- Job: surround a scanning lidar on a robot's deck and hold a protective cap above it.
- Datum: the deck's top face is z 0; the lidar's axis is x 0, y 0, with y to the rear.
- Lidar: 52 across; its head turns from z 17.5 upward and scans at z 22.
- Cap: underside at z 35, top at z 47. Its two screw bosses, 6.5 across, stand at x ±15, y 31. Screws of 2.9 mm come up from under the deck.
- The deck's seat leaves room from x -41 to 41 and from y -38 back to a display at y 58; a hinged lid closes round the front.
- Load: about 60 N rearward on the cap, if the robot drives under a low shelf.
- The view must stay open to the front and sides.
- Indoor use; 3,000 a year.

A push at cap height bends whatever holds the cap, and that support can only stand behind the scanner. Glass-filled nylon gives the stiffness, and a two-plate mould forms base and support in one piece.

The base is a hollow shell, 80 × 79 mm and 9 high, with sloping sides and a 55 mm hole that clears the lidar by 1.5 all round. Two posts, 7.8 mm across at the foot, rise from it to z 35. The screws run right through them and clamp the cap down, so the posts need no threads.

A web 48 wide and 3.2 thick joins the posts, and a fin on each reaches 7 mm forward of the post's centre. Together they resist the rearward push far better than two round posts. The price is a blind sector of about 70° at the rear. The long screw holes are cored from both ends, each half with draft.

The model, in FreeCAD:

```python
"""Lidar collar. Here z counts from the floor, with the deck's top face at 255, and the lidar's axis lies at x 0, y -23."""

import math
import FreeCAD as App
import Part
from FreeCAD import Vector

THIN = 2.5
DRAFT = 1
THIN_COVE = 1.2
BOSS = 8
SMALL_CLEAR = 3.3
DECK = 255
LIDAR_Y = -23
LIDAR_D = 52
COLLAR_HALF, COLLAR_Y, COLLAR_TOP = 40, (-60, 19), 264
CAP_LOW = 290
CAP_POSTS = ((-15, 8), (15, 8))


def slope(angle):
    return math.tan(math.radians(angle))


def polygon(points, r, z):
    """A closed wire at height z. All corners are rounded by r."""
    corners = [Vector(x, y, z) for x, y in points]
    arcs = []
    for i, corner in enumerate(corners):
        back = (corners[i - 1] - corner).normalize()
        ahead = (corners[(i + 1) % len(corners)] - corner).normalize()
        half_turn = (math.pi - back.getAngle(ahead)) / 2
        reach = r * math.tan(half_turn)
        middle = corner + (back + ahead).normalize() * (r / math.cos(half_turn) - r)
        arcs.append((corner + back * reach, middle, corner + ahead * reach))
    edges = []
    for i, (start, middle, end) in enumerate(arcs):
        edges.append(Part.Arc(start, middle, end).toShape())
        edges.append(Part.LineSegment(end, arcs[(i + 1) % len(arcs)][0]).toShape())
    return Part.Wire(edges)


def tapered(x0, x1, y0, y1, z0, z1, dx, dy):
    """A block from z0 up to z1, where each side has moved in by dx or dy."""
    wedge = Part.makeWedge(x0, z0, -y1, dy - y1, x0 + dx, x1, z1, -y0, -y0 - dy, x1 - dx)
    return wedge.rotated(Vector(0, 0, 0), Vector(1, 0, 0), 90)


def posts(spots, d, z0, z1, draft=DRAFT):
    """Round bosses, d across at z0, narrowing toward z1."""
    high, way = abs(z1 - z0), math.copysign(1, z1 - z0)
    cones = []
    for x, y in spots:
        cone = Part.makeCone(d / 2, d / 2 - high * slope(draft), high, Vector(x, y, z0), Vector(0, 0, way))
        # the seam of an upright post lies inside the web
        cones.append(cone.rotated(Vector(x, y, 0), Vector(0, 0, 1), 90))
    return cones


def collar_outline(z, grow=0, half=COLLAR_HALF, ends=COLLAR_Y):
    half, front, back = half + grow, ends[0] - grow, ends[1] + grow
    nose, tail = 17 + 0.6 * grow, 7 + 0.6 * grow
    return polygon([(half - nose, front), (half, front + nose), (half, back - tail), (half - tail, back), (tail - half, back), (-half, back - tail),
                    (-half, front + nose), (nose - half, front)], 8 + grow, z)


def rounded_web(x0, x1, y0, y1, r, z0, z1):
    """A drafted block with upright corners rounded by r at z0."""
    high = z1 - z0
    inset = high * slope(DRAFT)
    pieces = [
        tapered(x0 + r, x1 - r, y0, y1, z0, z1, 0, inset),
        tapered(x0, x1, y0 + r, y1 - r, z0, z1, inset, 0),
    ]
    for x, y, angle in ((x1 - r, y1 - r, 0), (x0 + r, y1 - r, 90), (x0 + r, y0 + r, 180), (x1 - r, y0 + r, 270)):
        corner = Part.makeCone(r, r - inset, high, Vector(x, y, z0), Vector(0, 0, 1), 90)
        pieces.append(corner.rotated(Vector(x, y, z0), Vector(0, 0, 1), angle))
    return pieces[0].multiFuse(pieces[1:]).removeSplitter()


outer = Part.makeLoft([collar_outline(DECK), collar_outline(DECK + 2.5, -0.4), collar_outline(COLLAR_TOP, -4.5)], True, True)
inner = Part.makeLoft([collar_outline(DECK, -THIN), collar_outline(DECK + 1.8, -2.8), collar_outline(COLLAR_TOP - THIN, -5.6)], True, True)
collar = outer.cut(inner)
collar = collar.makeFillet(THIN_COVE, [e for e in collar.Edges if abs(e.CenterOfMass.z - (COLLAR_TOP - THIN)) < 0.01])

collar = collar.multiFuse(posts(CAP_POSTS, BOSS, COLLAR_TOP - 1, DECK))
collar = collar.multiFuse(posts(CAP_POSTS, BOSS - 0.2, COLLAR_TOP - 1, CAP_LOW)).removeSplitter()
collar = collar.fuse(rounded_web(-24, 24, 10, 13.2, 1, COLLAR_TOP - 1, CAP_LOW))  # the web behind the scanner
inset = (CAP_LOW - COLLAR_TOP + 1) * slope(DRAFT)
for x, y in CAP_POSTS:  # fins that take a push on the cap
    collar = collar.fuse(tapered(x - 1.6, x + 1.6, 1, y, COLLAR_TOP - 1, CAP_LOW, inset, inset))
collar = collar.removeSplitter()

for hole in posts(CAP_POSTS, SMALL_CLEAR + 0.6, DECK, COLLAR_TOP - 1, 0.6):
    collar = collar.cut(hole)
for hole in posts(CAP_POSTS, SMALL_CLEAR + 0.6, CAP_LOW, COLLAR_TOP - 1, 0.6):
    collar = collar.cut(hole)
collar = collar.cut(Part.makeCylinder((LIDAR_D + 3) / 2, COLLAR_TOP - DECK, Vector(0, LIDAR_Y, DECK)))

result = collar.removeSplitter()
Part.show(result)
```
